We need a seal between an incubator's ceiling and the steel plate that carries its blower. It keeps damp chamber gas out of the motor's space above. The plate is taken down for service and put back by hand.

The ceiling has an opening of 178 x 133 mm with 11.5 mm corners. The plate is concentric with it: 241 x 196 mm, 2 mm thick, with 8 mm corners. Eight M4 studs are welded to the ceiling, at (±110.5, ±88), (0, ±88) and (±110.5, 0) mm from the centre. Each has a flat head, 12 mm across and 1.5 mm thick, lying against the ceiling. A wing nut on each stud pulls the plate up with about 100 N.

The gas is nearly saturated, at up to 50 °C, and its pressure stays within 1 kPa. Motor and fittings pass up through the opening, so nothing may hang into it. Quantity: 3,000 a year.

Wing nuts give only about 100 N each, so the seal has to be soft. I die-cut it from 2.5 mm closed-cell foam, which lets hardly any gas through its body.

Tightened, it is 1.8 mm thick, a squeeze of 28%. The eight nuts press it with 8 x 100 / 19,800 = 0.04 MPa, forty times the gas pressure. The holes at the studs are 12.5 mm, so the foam lies around the 12 mm heads and not on them. The heads then act as stops: however hard someone turns the nuts, the foam keeps 1.5 mm.

The outline is the plate's, 241 x 196 mm with 8 mm corners, so the two are easily lined up. The inner opening is 187 x 142 mm, set back 4.5 mm from the ceiling's edge to keep the way clear. Between it and the stud holes an unbroken band of 10.75 mm remains, and that band does the sealing.

The part in build123d (millimetres):

```python
"""Blower gasket."""

from build123d import *

WELL_W = 185
WELL_D = 140
WELL_R = 15
GASKET_T = 2.5
PLATE_RIM = 28
PLATE_W, PLATE_D = WELL_W + 2 * PLATE_RIM, WELL_D + 2 * PLATE_RIM
STUD_HEAD = 12
PLATE_STUDS = [(a * (PLATE_W / 2 - 10), b * (PLATE_D / 2 - 10)) for a in (-1, 0, 1) for b in (-1, 0, 1) if a or b]


def pierce(plane, spots, shape, reach=3):
    """Cuts a shape, or a hole of that diameter, at each spot, to reach on both sides of the plane."""
    with BuildSketch(plane) as cuts, Locations(*spots):
        Circle(shape / 2) if isinstance(shape, (int, float)) else add(shape)
    extrude(cuts.sketch, reach, both=True, mode=Mode.SUBTRACT)


def oblong(w, h, r=0):
    with BuildSketch() as outline:
        RectangleRounded(w, h, r) if r else Rectangle(w, h)
    return outline.sketch


def slab(w, h, t, r=0):
    with BuildPart() as part:
        extrude(oblong(w, h, r), t)
    return part.part


with BuildPart() as part:
    add(slab(PLATE_W, PLATE_D, GASKET_T, 8))
    pierce(Plane.XY, [(0, 0)], oblong(WELL_W + 2, WELL_D + 2, WELL_R))
    pierce(Plane.XY, PLATE_STUDS, STUD_HEAD + 0.5)

result = part.part
```
